We need the side wall of the electronics bay under a quadcopter, 25 a year, for misty greenhouses. Datum: centre of the lower edge; x forward, y left, z up, mm.

- Above: a 1 mm deck at z 66.3, 57.9 out on four sides, M3 screws at (±20, ±53.5). Close those sides up to a cover whose rim is at z 79.8, 67 out.
- Below: an octagonal floor, 100 across, with M3 screws at (43, 20), (-20, 43), (-43, -20), (20, -43). With its cameras it pulls 12 N in a hard landing.
- A ring board, 102 across, at z 34.8, with M2.5 screws at the same four points.
- Eight sound receivers, 16 diameter x 12, at z 23.8, facing out every 45 degrees; the left and right ones at x -8.
- An M7 push button on the left at x 16, z 23.8.
- A battery plug, 15.5 x 8.1, through the rear at z 52.7.
- Fan air, 4 m³/h, leaves on the left.

Eight receivers at 45 degrees suggest an octagon, one to each face. It is 120 mm across at the deck and 100 mm at the floor. The loads are small and the details many, so I sinter it in PA12 with 1 mm walls, standing upright so that the powder falls out of both open ends.

Each receiver goes in from inside, in a 16.4 mm collar, and stops at a 1 mm lip with a 12 mm mouth. The floor and the ring board share four places, so each has a 1 mm web with two bosses: the lower takes an insert for the floor, the upper one for the board. Lugs at the upper edge take the deck's screws.

On the four main sides a ledge carries an upstand 75 mm wide, which rises 1.5 mm above the cover's rim. The plug's window leaves 1 mm all round. Eight slots in the two left diagonal faces give about 270 mm², so the air leaves at 4 m/s. A thicker pad holds the button.

The part in CadQuery (millimetres):

```python
"""Belly."""

import math
import cadquery as cq

LEAD_IN = 0.3
INSERT_LEN = {2: 3, 2.5: 4, 3: 4}
BOSS_D = {2: 6, 2.5: 7, 3: 8}
BOSS_H = 7
ARM_Z = 153
CLAMP_H = 9.5
DECK_T = 1
DECK_Z = ARM_Z - CLAMP_H - DECK_T
GLUE_PLAY = 0.4
FLOOR_Z, FLOOR_T = 75, 1.2
BELLY_Z = FLOOR_Z + FLOOR_T
BELLY_H = DECK_Z - BELLY_Z
BELLY_LOW, BELLY_HIGH = (50, 24), (60, 40)
BELLY_WALL, WEB_T = 1, 1
UPSTAND_W = 75
UPSTAND_H = 15
UPSTAND_STEP = 0.8
BELLY_SCREWS = [(sx * 20, sy * 53.5) for sx in (1, -1) for sy in (1, -1)]
FLOOR_SCREWS = [(43, 20), (-20, 43), (-43, -20), (20, -43)]
LIP_H = 2
VENT_W, VENT_LEN = 2.5, 14
OUTLET_FACES, OUTLETS, OUTLET_PITCH, OUTLET_HEIGHT = (45, 135), 4, 5.5, 124  # the fan's air comes in through the floor and leaves by the two left facets
EAR_Z = 100
EARS = ((0, 0, 60), (45, 0, 63), (90, 8, 60), (135, 0, 63), (180, 0, 60), (225, 0, 63), (270, -8, 60), (315, 0, 63))
COLLAR_D, COLLAR_LEN, COLLAR_MOUTH, COLLAR_LIP = 19, 10, 12, 1
CAN_D = 16
BUTTON_AT, BUTTON_PAD, BUTTON_NECK = (16, 55.5, EAR_Z), (14, 4), 7
PCB_T = 1.6
STANDOFF_H = 8
POWER_X = -43
POWER = (25, 74)
POWER_Z = DECK_Z - STANDOFF_H
BEACON_Z = 111
XT60 = (18.3, 15.5, 8.1)
XT60_GRIP = 14
XT60_ROOM = 1
XT60_X, XT60_Z = POWER_X - POWER[0] / 2, POWER_Z - PCB_T - XT60[2] / 2


def polar(r, angle):
    return r * math.cos(math.radians(angle)), r * math.sin(math.radians(angle))


def octagon(far, half):
    return [(far, -half), (far, half), (half, far), (-half, far), (-far, half), (-far, -half), (-half, -far), (half, -far)]


def belly_at(z, wall=0):
    """Distance and half width of the belly's main faces at z above its lower edge, wall inside the skin."""
    far, half = (a + (b - a) * z / BELLY_H for a, b in zip(BELLY_LOW, BELLY_HIGH))
    return far - wall, half - wall * math.tan(math.radians(22.5))


EAR_PLACES = [
    cq.Location((0, 0, EAR_Z - BELLY_Z), (0, 0, 1), a) * cq.Location((far, off, 0), (0, 1, 0), 90)
    for a, off, far in EARS
]


def turned(points):
    """Solid of revolution about Z from (radius, z) points."""
    return cq.Workplane("XZ").polyline(points).close().revolve(360, (0, 0, 0), (0, 1, 0))


def placed(body, places):
    """Copies of the body at all the places."""
    return cq.Workplane(obj=cq.Compound.makeCompound([body.val().moved(place) for place in places]))


def insert_holes(d, places, depth=None):
    """Holes for heat-set inserts, each down from its place, with a lead-in."""
    r, depth = (d + 1) / 2, depth or INSERT_LEN[d] + 1.8
    hole = turned([(0, 0), (r + LEAD_IN, 0), (r, -LEAD_IN), (r, -depth), (0, -depth)])
    return placed(hole, places)


def belly_body(wall):
    return (
        cq.Workplane("XY")
        .polyline(octagon(*belly_at(0, wall))).close()
        .workplane(offset=BELLY_H)
        .polyline(octagon(*belly_at(BELLY_H, wall))).close()
        .loft(ruled=True)
    )


shelf = BEACON_Z - BELLY_Z
belly = belly_body(0).cut(belly_body(BELLY_WALL))

# posts for the floor and the beacon board, each on a web
x, y = FLOOR_SCREWS[0]
post = (
    cq.Workplane("XY", origin=(x, y, 0))
    .circle(BOSS_D[3] / 2)
    .extrude(BOSS_H)
    .union(
        cq.Workplane("XY", origin=(x, y, 0))
        .box(BELLY_HIGH[0] - x, WEB_T, shelf, centered=(False, True, False))
    )
    .union(cq.Workplane("XY", origin=(x, y, shelf)).circle(BOSS_D[2.5] / 2).extrude(-BOSS_H))
)
for angle in (0, 90, 180, 270):
    belly = belly.union(post.rotate((0, 0, 0), (0, 0, 1), angle))

# lugs for the deck's screws
top = cq.Workplane("XY", origin=(0, 0, BELLY_H))
lugs = (
    top.pushPoints([(x, y + math.copysign(BOSS_H / 2, y)) for x, y in BELLY_SCREWS])
    .slot2D(BOSS_H + BOSS_D[3], BOSS_D[3], 90)
    .extrude(-BOSS_H)
)
belly = belly.union(lugs)

# a ledge along each main face, and on it an upstand that closes the deck's side
ledges = (
    cq.Workplane("XY", origin=(0, 0, BELLY_H))
    .polarArray(BELLY_HIGH[0] - (UPSTAND_STEP + BELLY_WALL) / 2, 0, 360, 4)
    .rect(UPSTAND_STEP + BELLY_WALL, UPSTAND_W)
    .extrude(-LIP_H)
)
belly = belly.union(ledges).intersect(belly_body(0))
upstands = (
    cq.Workplane("XY", origin=(0, 0, BELLY_H))
    .polarArray(BELLY_HIGH[0] - UPSTAND_STEP - BELLY_WALL / 2, 0, 360, 4)
    .rect(BELLY_WALL, UPSTAND_W)
    .extrude(UPSTAND_H)
)
belly = belly.union(upstands)

# window for the battery's plug, and the air outlets
window = (
    cq.Workplane("YZ", origin=(XT60_X, 0, XT60_Z - BELLY_Z))
    .rect(XT60[1] + 2 * XT60_ROOM, XT60[2] + 2 * XT60_ROOM)
    .extrude(-XT60_GRIP)
    .edges("|X")
    .fillet(XT60_ROOM)
)
belly = belly.cut(window)
for angle in OUTLET_FACES:
    facet = cq.Plane(
        origin=(*polar(BELLY_HIGH[0], angle), OUTLET_HEIGHT - BELLY_Z),
        xDir=(*polar(1, angle + 90), 0),
        normal=(*polar(1, angle), 0),
    )
    outlets = (
        cq.Workplane(facet)
        .rarray(OUTLET_PITCH, 1, OUTLETS, 1)
        .slot2D(VENT_LEN, VENT_W, 90)
        .extrude(BELLY_HIGH[0] / 4)
    )
    belly = belly.cut(outlets)

belly = (
    belly.cut(insert_holes(3, [cq.Location((x, y, BELLY_H)) for x, y in BELLY_SCREWS]))
    .cut(insert_holes(3, [cq.Location((x, y, 0), (1, 0, 0), 180) for x, y in FLOOR_SCREWS]))
    .cut(insert_holes(2.5, [cq.Location((x, y, shelf)) for x, y in FLOOR_SCREWS]))
)

# receiver collars: each can goes in from inside, up to the lip
collar = cq.Workplane("XY").circle(COLLAR_D / 2).extrude(-COLLAR_LEN).faces(">Z").edges().fillet(2)
mouth, bore = COLLAR_MOUTH / 2, (CAN_D + GLUE_PLAY) / 2
collar_hole = turned([
    (0, 0),
    (mouth + LEAD_IN, 0),
    (mouth, -LEAD_IN),
    (mouth, -COLLAR_LIP),
    (bore, -COLLAR_LIP),
    (bore, LEAD_IN - COLLAR_LEN),
    (bore + LEAD_IN, -COLLAR_LEN),
    (0, -COLLAR_LEN),
])
belly = belly.union(placed(collar, EAR_PLACES)).cut(placed(collar_hole, EAR_PLACES))

# pad for the safety button
button = (BUTTON_AT[0], BUTTON_AT[1], BUTTON_AT[2] - BELLY_Z)
belly = belly.union(
    cq.Workplane("XZ", origin=button).circle(BUTTON_PAD[0] / 2).extrude(BUTTON_PAD[1])
).cut(
    cq.Workplane("XZ", origin=button).circle((BUTTON_NECK + GLUE_PLAY) / 2).extrude(BUTTON_PAD[1] + 1)
)

result = belly
```
